Grit from the tap or the watering can would block a plant sprayer, whose narrowest passages are 0.6 mm wide. Design the piece that keeps it out at the intake.

Requirements, measured from the lower end of the dip tube:
- The tube is 4 mm outside and soft, and leans 24° from the vertical. The strainer stays on by itself, but can be pushed on by hand or machine.
- The bottle's floor lies 6.6 mm below the centre of the tube's end. From 0.3 mm outward of that centre it climbs at 32° toward the bottle's middle, the way the tube leans. The intake should draw from as low as it can without touching.
- It passes through a 21.5 mm neck at each refill.
- Flow is about 2 ml/s by suction alone, so the openings should have several times the area of the 0.28 mm² orifice.
- Always under water, with plant feed.
- 300,000 a year, at the lowest cost.

A small PP cap with slots is cheaper than a mesh, which would be a second piece to fix. It is injection moulded, and ribs in the cavity shut against the core pin to form the slots, so no slides are needed.

Six slots, 0.5 mm wide at the foot and slightly narrower above, stop rounded grit that could block a 0.6 mm passage. They are 2.5 mm high and cut through the foot's edge into the bore. Above the 1 mm floor each opens 1.5 mm of the bore's height, together about 6 × 0.48 × 1.5 = 4.3 mm², some 15 times the orifice.

The socket takes 6 mm of tube. It has a lead-in, a 3.8 mm bore and a small ring that bites into the soft wall.

The foot lies 4.5 mm beyond the tube's end, with its centre 2.5 mm above the floor. Since the tube leans, the lowest edge is at 1.5 mm. The foot narrows to 4.8 mm across, which limits that dip. Under that edge the floor has already risen 0.4 mm, so 1.1 mm stays clear.

The part in CadQuery (millimetres):

```python
"""Strainer. Heights run up the tube from the foot, which lies 4.5 mm beyond the tube's end."""

import cadquery as cq

TUBE_D = 4
TUBE_GRIP = 6
SOCKET_R = 1.9
SOCKET_RING = 0.04
STRAINER_H = 10.5
STRAINER_R = 3.3
SLOTS = 6
SLOT_W = 0.4
SLOT_H = 2.5


def turned(*points):
    """Revolves an outline of (radius, height) about the z axis."""
    return cq.Workplane("XZ").polyline(points).close().revolve(360, (0, 0, 0), (0, 1, 0))


def tube_socket():
    """The room for an end of the dip tube: a lead-in at the mouth, and a ring that bites."""
    return turned((0, 0), (TUBE_D / 2 + 0.2, 0), (SOCKET_R + 0.03, 0.7), (SOCKET_R, 3), (SOCKET_R - SOCKET_RING, 3.4), (SOCKET_R, 3.5),
                  (SOCKET_R - 0.03, TUBE_GRIP), (0, TUBE_GRIP))


def strainer_bore():
    seat = STRAINER_H - TUBE_GRIP
    socket = tube_socket().rotate((0, 0, 0), (1, 0, 0), 180).translate((0, 0, STRAINER_H))
    return turned((0, seat), (1.55, seat), (1.45, 1), (0, 1)).union(socket)


seat = STRAINER_H - TUBE_GRIP
strainer = turned((0, 0), (2.4, 0), (2.6, seat - 1), (STRAINER_R - 0.15, seat), (STRAINER_R, STRAINER_H), (0, STRAINER_H))
strainer = strainer.cut(strainer_bore())
slots = (
    cq.Workplane("XY")
    .polarArray(1.3, 0, 360, SLOTS)
    .rect(3, SLOT_W + 0.1, centered=(False, True))
    .extrude(SLOT_H, taper=0.5)
)

result = strainer.cut(slots)
```
